The base of a 10 kg robot arm stands on a pedestal and holds the fixed hollow axle about which the rest turns, with peak moments of 1,500 Nm about the vertical and about the level shoulder axis, 486.5 mm above the pedestal; 1,500 are needed a year. With x forward from the axle and z up from the pedestal, it meets M16 bolts at (−108, ±207) and (240, 0), the rear two in 25 mm sleeves 8 mm proud, and an axle with a 104 mm spigot, 4 mm deep below z = 125, ten M10 threads at 30° pitch on a 90 mm circle (none at 0° and 180°), an 8 mm dowel at (−45, 0) and a harness in its 70 mm bore. A 22 mm stop pin must tilt 19° either way about a 10 mm cross pin at (180, −12, 80), and the rear must house a 130 × 90 mm board, a battery, an M36 socket and a panel of six buttons.

With the arm upright and its mass centred near the elbow, about 0.7 m above the shoulder, the 1,500 Nm there come with a push of 1,500 / 0.7 = 2,140 N, which adds 2,140 × 0.4865 = 1,040 Nm at the feet. These stand 348 mm apart lengthwise, so about 2,540 Nm pulls with 7.3 kN at the front bolt. Ductile iron bears that easily, and sand casting forms the hollow underside, the ribs and the box in one piece.

The walls round the front are about 10 mm thick. Three radial ribs, tapering from about 13 mm at the roof to 10 mm at the rim, tie the axle's seat to them. The feet are 35 mm thick and milled underneath, with reamed seats for the sleeves.

The axle stands on an 18 mm flange, and its screws go in from below through a 134 mm well. A tunnel 100 mm wide leads the harness from there to the rear box, whose back wall is milled to 10 mm for socket and buttons.

The stop pin sits in a slot whose ends catch it at 19°, so the iron takes the blow and not the cross pin alone. Bosses cast in the box floor carry the board and battery clear of it.

The model, in CadQuery:

```python
"""Base."""

import math
import cadquery as cq

PLAN = cq.Plane.named("XY")
FRONT = cq.Plane.named("YZ")
PITCH = {4: 0.7, 5: 0.8, 6: 1, 36: 1.5}
CLEARANCE = {4: 4.5, 10: 11, 16: 18.5}
LEAD_IN = 0.5
STOCK = 3  # machining stock on castings
GASKET_GAP = 1


def polar(r, angle, centre=(0, 0)):
    return centre[0] + r * math.cos(math.radians(angle)), centre[1] + r * math.sin(math.radians(angle))


def bolt_circle(d, count, first=0, centre=(0, 0)):
    return [polar(d / 2, first + 360 * k / count, centre) for k in range(count)]


def grown(corners, by):
    return [(u, v, r + by) for u, v, r in corners]


def oblong(u0, u1, v0, v1, r):
    """An outline is a list of corner circles (u, v, radius), anticlockwise; a negative radius is a hollow corner."""
    (u0, u1), (v0, v1) = sorted((u0, u1)), sorted((v0, v1))
    return [(u0 + r, v0 + r, r), (u1 - r, v0 + r, r), (u1 - r, v1 - r, r), (u0 + r, v1 - r, r)]


def notch(angle, inner, outer):
    """A radial sync mark, 2.5 wide; an axis is at its calibration angle when its two marks line up."""
    return [(*polar(side * 0.25, angle + 90, polar(r, angle)), 1) for r, side in ((inner, -1), (outer, -1), (outer, 1), (inner, 1))]


CENTRE = (0, 0)
SPIGOT = 4
AXLE_BORE = 70
AXLE_SPIGOT = 104
AXLE_CIRCLE = 90
AXLE_SPOTS = [spot for k, spot in enumerate(bolt_circle(AXLE_CIRCLE, 12)) if k % 6]
AXLE_PIN_SPOT, AXLE_PIN_D, AXLE_PIN_LENGTH = (-AXLE_CIRCLE / 2, 0), 8, 20
BASE_TOP, BASE_RIM, BASE_REAR, BASE_HALF = 125, 4, -360, 242
BASE_PLAN = [(40, 0, 232), (-135, 100, 135), (-135, -100, 135)]
BASE_ROWS = [(BASE_RIM, 0, 0), (92, -5, 10), (120, -125, 0)]  # level, growth of the outline, radius of the edge
BASE_HOLLOW = [(-20, -9, 0), (82, -15, 8), (107, -125, 0)]
BASE_LAND, BASE_STEP = 420, 1.5  # a raised round land on the sloping top
BOX_WALL, BOX_FRONT, BOX_HALF, BOX_FLOOR = -355, -168, 146, 16
BOX_INSIDE = BOX_WALL + 10
BOX_ROOM = oblong(BOX_INSIDE, BOX_FRONT - 16, -130, 130, 12)
WING_FRONT, WING_FOOT, WING_TOP = -160, 19, 122
RAMP_FOOT, RAMP_TOP, RAMP_LEDGE, RAMP_SIDES = -338, -262, 48, (160, 216)
WELL, TUNNEL = 134, (50, 24, 92)  # tunnel: half width, floor, roof
WELL_CAP_OUTSIDE, WELL_CAP_WIDTH = 140, 13  # the end cap that closes the well
FOOT_SPOTS, FOOT_TOP = [(-108, 207), (-108, -207), (240, 0)], 35
FOOT_POCKETS = [*(oblong(-147, -66, side * 180, side * 270, 12) for side in (1, -1)), oblong(213, 300, -40, 40, 12)]
WING_HOLES = [(x, side * y) for side in (1, -1) for x, y in ((-311, 172), (-311, 204), (-240, 172), (-240, 204))]
LIMIT_HOLES, LIMIT_LEVEL = [(x, side * y) for side in (1, -1) for x, y in ((-56, 207), (53, 203))], 95  # for optional stops that shorten the range of axis 1
STOP_PIN_SPOT, STOP_PIVOT, STOP_EDGE, STOP_FLOOR, STOP_TILT, STOP_SHANK = (180, -12), 80, 108, 63, 19, 22
STOP_DOWEL = 10
STOP_REACH = (STOP_EDGE - STOP_PIVOT) * math.tan(math.radians(STOP_TILT)) + STOP_SHANK / 2 / math.cos(math.radians(STOP_TILT))
STOP_SLOT = [(STOP_PIN_SPOT[0], STOP_PIN_SPOT[1] + side * (STOP_REACH - r), r) for side in (-1, 1) for r in [STOP_SHANK / 2 + 0.5]]
MARK_RADIUS, MARK_ANGLE, MARK_TOP = 252, 135, 136  # sync mark of axis 1, which is calibrated at -45 degrees; the other axes at 0
GAUGE_COVER = oblong(-222, -166, 192, 224, 10)
GAUGE_SPOTS, GAUGE_PIN_D, GAUGE_PIN_LENGTH, GAUGE_SEAT = [(-210, 208), (-178, 208)], 6, 16, WING_TOP - 2  # locate the calibration gauge on its milled seat, and hold the cover
LID_PLAN = oblong(BASE_REAR, BOX_FRONT, -BOX_HALF - 3, BOX_HALF + 3, 20)
LID_FACE = BASE_TOP + GASKET_GAP
LID_SPOTS = [(x, y) for x in (-343, -181) for y in (-132, 132)] + [(-349, 55), (-349, -55), (-176, 0)]
BASE_JOINT = BASE_TOP - SPIGOT
BASE_HEAD = BASE_JOINT - 18  # level under the heads of the axle bolts
PANEL_SPOT = (-58, 95)
PANEL_SPOTS = [(PANEL_SPOT[0] + y, PANEL_SPOT[1] + z) for y in (-48, 48, 0) for z in (-15, 15)]
SOCKET_SPOT, SOCKET_THREAD = (68, 42), 36
EARTH_SPOT = (-50, 34)
EARTH_SPOTS = [(EARTH_SPOT[0] + y, EARTH_SPOT[1]) for y in (-13, 13)]
BOSS_TOP = 28
MEASURE_SPOT = (-262, -74)
MEASURE_HOLES = [(x, y) for x in (-59, 59) for y in (-39, 39)]
MEASURE_SPOTS = [(MEASURE_SPOT[0] + x, MEASURE_SPOT[1] + y) for x, y in MEASURE_HOLES]
BATTERY_SPOT = (-234, 106)
BATTERY_SPOTS = [(BATTERY_SPOT[0] + x, BATTERY_SPOT[1]) for x in (-32, 32)]
CLIP_TAB = 2
CLIP_SPOTS, CLIP_JOINT = [(-205, 16), (-290, 80)], BOSS_TOP + 14
EARTH_RAIL = 10
RAIL_SPOT = (-285, -14)
RAIL_SPOTS = [(RAIL_SPOT[0] + x, RAIL_SPOT[1]) for x in (-39, 39)]
BOSS_SPOTS = [*MEASURE_SPOTS, *BATTERY_SPOTS, *RAIL_SPOTS]


def tangents(corners):
    """For each corner circle of an outline: where the outline meets it, the middle of its arc, and where it leaves."""
    normals = []
    for (u0, v0, r0), (u1, v1, r1) in zip(corners, [*corners[1:], corners[0]]):
        normals.append(math.degrees(math.atan2(v1 - v0, u1 - u0) - math.acos((r0 - r1) / math.hypot(u1 - u0, v1 - v0))))
    arcs = []
    for (u, v, r), come, go in zip(corners, [normals[-1], *normals], normals):
        turn = (go - come) % 360 if r > 0 else -((come - go) % 360)
        arcs.append([polar(r, come + turn * part, (u, v)) for part in (0, 0.5, 1)])
    return arcs


def outline(plane, level, corners):
    sketch = cq.Workplane(plane).workplane(offset=level)
    if len(corners) == 1:
        u, v, r = corners[0]
        return sketch.moveTo(u, v).circle(r).val()
    arcs = tangents(corners)
    sketch = sketch.moveTo(*arcs[0][0]).threePointArc(*arcs[0][1:])
    for come, middle, go in arcs[1:]:
        sketch = sketch.lineTo(*come).threePointArc(middle, go)
    return sketch.close().val()


def tiers(plane, rows):
    """A solid lofted through rows (level, outline, radius of the edge at that level)."""
    solid = cq.Workplane(obj=cq.Solid.makeLoft([outline(plane, level, corners) for level, corners, _ in rows], True))
    for level, _, edge in rows:
        if edge:
            solid = solid.edges().filter(
                lambda e: all(abs(plane.toLocalCoords(e.positionAt(t)).z - level) < 0.001 for t in (0, 0.5, 1))
            ).fillet(edge)
    return solid


def stack(plane, corners, rows):
    """A drafted solid of one outline: rows (level, growth of the outline, radius of the edge)."""
    return tiers(plane, [(level, grown(corners, by), edge) for level, by, edge in rows])


def slab(plane, corners, start, end, draft=2, edge=0):
    return stack(plane, corners, [(start, 0, 0), (end, -abs(end - start) * math.tan(math.radians(draft)), edge)])


def boss(plane, spot, d, start, end, draft=2, edge=0):
    """A round boss that is d across at its end."""
    return stack(plane, [(*spot, d / 2)], [(start, abs(end - start) * math.tan(math.radians(draft)), 0), (end, 0, edge)])


def pilot(kind, d, depth):
    """Diameter and depth of the drilled hole."""
    if kind == "tap":
        return round(d - PITCH[d] + 0.001, 1), depth + 2 * PITCH[d]
    return (round(d - (0.2 if d < 13 else 0.5), 1), depth + 1) if kind == "ream" else (d, depth)


def hole(kind, d, depth):
    """What a cut takes away, from z = 0 down."""
    points = [(d + 2 * LEAD_IN, 0), (d, -LEAD_IN), (d, -depth)] if kind in ("seat", "ream") else [(d, 0), (d, -depth)]
    if kind in ("drill", "ream", "tap"):
        drill, deep = pilot(kind, d, depth)
        points += [(drill, -depth), (drill, -deep), (0, -deep - 0.3 * drill)]
    section = dict.fromkeys((x / 2, z) for x, z in [(0, 0), *points, (0, points[-1][1])])
    return cq.Workplane("XZ").polyline(list(section)).close().revolve(360, (0, 0, 0), (0, 1, 0)).val()


def cuts(kind, plane, spots, d, start, end):
    """Bore, seat, drill, ream or tap, from level to level."""
    taken = hole(kind, d, abs(end - start))
    way = cq.Location((0, 0, 0), (1, 0, 0), 0 if start > end else 180)
    return [taken.moved(cq.Location(plane) * cq.Location(cq.Vector(*spot, start)) * way) for spot in spots]


def tapped(spots, size, length, head, joint):
    """Threads for bolts, from the level of the joint; head is the level under the heads."""
    return cuts("tap", PLAN, spots, size, joint, head - (length + 2 * PITCH[size]))


def land(plane, corners, start, end):
    """A milled face or pocket, from level start down to end."""
    return slab(plane, corners, start, end, draft=0).val()


def base_body():
    body = (
        stack(PLAN, BASE_PLAN, BASE_ROWS)
        .translate((0, 0, BASE_STEP))
        .intersect(boss(PLAN, CENTRE, BASE_LAND, 85, BASE_TOP, draft=5))
        .union(stack(PLAN, BASE_PLAN, BASE_ROWS))
        .union(boss(PLAN, CENTRE, 170, 110, BASE_TOP + STOCK, draft=10))
        .union(slab(PLAN, oblong(BOX_WALL - 5, BOX_FRONT + 4, -BOX_HALF - 3, BOX_HALF + 3, 8), BASE_RIM, BASE_TOP + STOCK, draft=1.2))
    )
    for side in (1, -1):
        foot, top = oblong(RAMP_FOOT, WING_FRONT, side * 135, side * 237, 7), oblong(RAMP_TOP, WING_FRONT - 3, side * 135, side * 228, 7)
        near, far = (side * y for y in RAMP_SIDES)
        body = (
            body.union(slab(PLAN, oblong(BOX_WALL + 1, WING_FRONT - 10, side * 130, side * BASE_HALF, 7), BASE_RIM, WING_FOOT, 5, 3))
            .union(tiers(PLAN, [(WING_FOOT - 6, foot, 0), (WING_TOP, top, 5)]))
            .cut(tiers(PLAN, [(RAMP_LEDGE, oblong(-350, -302, near, far, 4), 0), (WING_TOP + 2, oblong(-350, -250, near - 2 * side, far + 2 * side, 4), 0)]))
            .cut(slab(PLAN, oblong(-350, -319, near + side, far - side, 4), RAMP_LEDGE + 1, WING_FOOT + 1))
        )
    for pocket in FOOT_POCKETS:
        body = body.cut(slab(PLAN, pocket, 115, FOOT_TOP + 2, 2, 4))
    body = body.union(boss(PLAN, polar(MARK_RADIUS, MARK_ANGLE), 16, WING_TOP - 5, MARK_TOP, draft=8, edge=2))
    for x, y in FOOT_SPOTS:
        body = body.union(slab(PLAN, oblong(x - 28, x + 28, y - 25, y + 25, 6), BASE_RIM, -STOCK, draft=5))
    return body


def base_hollow():
    """Ribbed hollow under the round front."""
    half = TUNNEL[0]
    under = (
        stack(PLAN, BASE_PLAN, BASE_HOLLOW)
        .cut(slab(PLAN, oblong(-400, -150, -300, 300, 5), -30, 130, draft=0))
        .cut(slab(PLAN, [(0, 0, WELL / 2 + 20), (-200, 0, half + 16)], 130, -30, draft=1))
    )
    for side in (1, -1):
        under = under.cut(slab(PLAN, oblong(-170, -50, side * 164, side * 280, 20), 130, -30, draft=1))
    under = under.cut(slab(PLAN, grown(FOOT_POCKETS[2], 11), 130, -30, draft=1))
    for angle in (-60, 0, 60):
        under = under.cut(slab(PLAN, [(*polar(70, angle), 7), (*polar(270, angle), 7)], 130, -30, draft=1))
    under = under.cut(slab(PLAN, oblong(149, 215, STOP_PIN_SPOT[1] - 35, STOP_PIN_SPOT[1] + 35, 10), 120, STOP_FLOOR + 1))
    for side in (1, -1):
        under = under.union(tiers(PLAN, [(-20, oblong(-325, -175, side * 158, side * 224, 10), 0), (100, oblong(-240, -179, side * 162, side * 214, 10), 6)]))
    return under


def base_box():
    """Connector box, cable tunnel and the well under axle 1."""
    half, floor, roof = TUNNEL
    box = (
        stack(PLAN, BOX_ROOM, [(BOX_FLOOR, 0, 5), (BASE_TOP + 25, 0, 0)])
        .union(slab(FRONT, oblong(-half, half, floor, roof, 12), BOX_FRONT - 30, 0, draft=0))
        .union(stack(PLAN, [(0, 0, WELL / 2)], [(-20, 0, 0), (BASE_HEAD - STOCK, 0, 5)]))
        .union(boss(PLAN, CENTRE, AXLE_BORE - 2 * STOCK, 90, BASE_TOP + 25, draft=0))
    )
    for spot in BOSS_SPOTS:
        box = box.cut(boss(PLAN, spot, 13, BOX_FLOOR - 1, BOSS_TOP + 2, draft=5))
    for spot in CLIP_SPOTS:
        box = box.cut(boss(PLAN, spot, 14, BOX_FLOOR - 1, CLIP_JOINT + 2, draft=5))
    for spot in LID_SPOTS[:4]:
        box = box.cut(boss(PLAN, spot, 15, BASE_TOP + STOCK, BASE_TOP - 22, edge=4))
    return box.cut(slab(FRONT, oblong(PANEL_SPOT[0] - 55, PANEL_SPOT[0] + 55, PANEL_SPOT[1] - 22, PANEL_SPOT[1] + 22, 5), BOX_INSIDE - 1, BOX_INSIDE + STOCK, draft=10))


LEDGE_HOLES = [s for s in WING_HOLES if s[0] < RAMP_TOP]
TOP_HOLES = [s for s in WING_HOLES if s[0] >= RAMP_TOP]
BASE_LANDS = [
    *(land(PLAN, oblong(x - 32, x + 32, y - 30, y + 30, 10), -STOCK - 1, 0) for x, y in FOOT_SPOTS),
    land(PLAN, grown(LID_PLAN, 8), BASE_TOP + STOCK + 1, BASE_TOP),
    land(PLAN, grown(GAUGE_COVER, 1), WING_TOP + 1, GAUGE_SEAT),
    land(PLAN, notch(MARK_ANGLE, MARK_RADIUS - 10, MARK_RADIUS + 10), MARK_TOP + 1, MARK_TOP - 2.5),
    land(PLAN, oblong(BOX_INSIDE, BOX_INSIDE + 24, PANEL_SPOT[0] - 64, PANEL_SPOT[0] + 64, 10), BASE_TOP - 1, PANEL_SPOT[1] - 24),
    land(PLAN, grown(STOP_SLOT, 7), 120, STOP_EDGE),
    land(PLAN, STOP_SLOT, STOP_EDGE, STOP_FLOOR),
    land(FRONT, oblong(-BOX_HALF - 6, BOX_HALF + 6, -10, BASE_TOP + 14, 10), BOX_WALL - 6, BOX_WALL),
    land(FRONT, oblong(PANEL_SPOT[0] - 52, PANEL_SPOT[0] + 52, PANEL_SPOT[1] - 8, PANEL_SPOT[1] + 8, 6), BOX_WALL - 1, BOX_INSIDE + 1),
]
BASE_CUTS = [
    *cuts("bore", PLAN, [CENTRE], WELL_CAP_OUTSIDE + 8, BASE_RIM - 1, BASE_RIM + 2),
    *cuts("seat", PLAN, [CENTRE], WELL_CAP_OUTSIDE, BASE_RIM + 2, BASE_RIM + 2 + WELL_CAP_WIDTH),
    *cuts("bore", PLAN, [CENTRE], 112, BASE_HEAD - STOCK - 1, BASE_HEAD),
    *cuts("bore", PLAN, [CENTRE], 180, BASE_TOP + STOCK + 1, BASE_TOP),
    *cuts("seat", PLAN, [CENTRE], AXLE_SPIGOT, BASE_TOP, BASE_JOINT),
    *cuts("bore", PLAN, [CENTRE], AXLE_BORE, BASE_JOINT, BASE_HEAD - 1),
    *cuts("drill", PLAN, AXLE_SPOTS, CLEARANCE[10], BASE_JOINT, BASE_HEAD - 1),
    *cuts("ream", PLAN, [AXLE_PIN_SPOT], AXLE_PIN_D, BASE_JOINT, BASE_JOINT - AXLE_PIN_LENGTH / 2 - 0.5),
    *cuts("bore", PLAN, FOOT_SPOTS, 36, FOOT_TOP + 4, FOOT_TOP),
    *cuts("drill", PLAN, FOOT_SPOTS, CLEARANCE[16], FOOT_TOP, -0.5),
    *cuts("ream", PLAN, GAUGE_SPOTS, GAUGE_PIN_D, GAUGE_SEAT, GAUGE_SEAT - GAUGE_PIN_LENGTH / 2 - 0.5),
    *cuts("bore", PLAN, LIMIT_HOLES, 15, LIMIT_LEVEL + 6, LIMIT_LEVEL),
    *cuts("tap", PLAN, LIMIT_HOLES, 6, LIMIT_LEVEL, LIMIT_LEVEL - 14),
    *cuts("bore", PLAN, BOSS_SPOTS, 15, BOSS_TOP + 3, BOSS_TOP),
    *cuts("bore", PLAN, CLIP_SPOTS, 18, CLIP_JOINT + 3, CLIP_JOINT),
    *cuts("tap", PLAN, MEASURE_SPOTS, 4, BOSS_TOP, BOSS_TOP - 10),
    *tapped(BATTERY_SPOTS, 4, 10, BOSS_TOP + 2, BOSS_TOP),
    *tapped(RAIL_SPOTS, 5, 20, BOSS_TOP + EARTH_RAIL, BOSS_TOP),
    *tapped(CLIP_SPOTS, 5, 10, CLIP_JOINT + CLIP_TAB, CLIP_JOINT),
    *tapped(LID_SPOTS, 5, 14, LID_FACE + 4, BASE_TOP),
    *cuts("drill", PLAN, LEDGE_HOLES, 5, RAMP_LEDGE, BASE_RIM),
    *cuts("tap", PLAN, LEDGE_HOLES, 6, RAMP_LEDGE, RAMP_LEDGE - 10),  # for the user's brackets
    *cuts("tap", PLAN, TOP_HOLES, 6, WING_TOP, WING_TOP - 10),
    *cuts("drill", FRONT, PANEL_SPOTS[:4], CLEARANCE[4], BOX_WALL, BOX_INSIDE + 1),
    *cuts("tap", FRONT, PANEL_SPOTS[4:], 4, BOX_WALL, BOX_INSIDE + 2),
    *cuts("tap", FRONT, [SOCKET_SPOT], SOCKET_THREAD, BOX_WALL, BOX_INSIDE + 3),
    *cuts("tap", FRONT, EARTH_SPOTS, 5, BOX_WALL, BOX_INSIDE + 2),
    *cuts("ream", FRONT, [(STOP_PIN_SPOT[1], STOP_PIVOT)], STOP_DOWEL, 214.5, 146),
    *cuts("ream", PLAN, FOOT_SPOTS[:2], 25, 0, 8),  # under the rear feet, for the guide sleeves of the pedestal
    *cuts("bore", PLAN, FOOT_SPOTS[:2], 25, 0, 9),
]

base = base_body().cut(base_hollow()).cut(base_box())

# Takes faces, then bores and holes
result = base.cut(cq.Workplane().newObject(BASE_LANDS)).cut(cq.Workplane().newObject(BASE_CUTS))
```
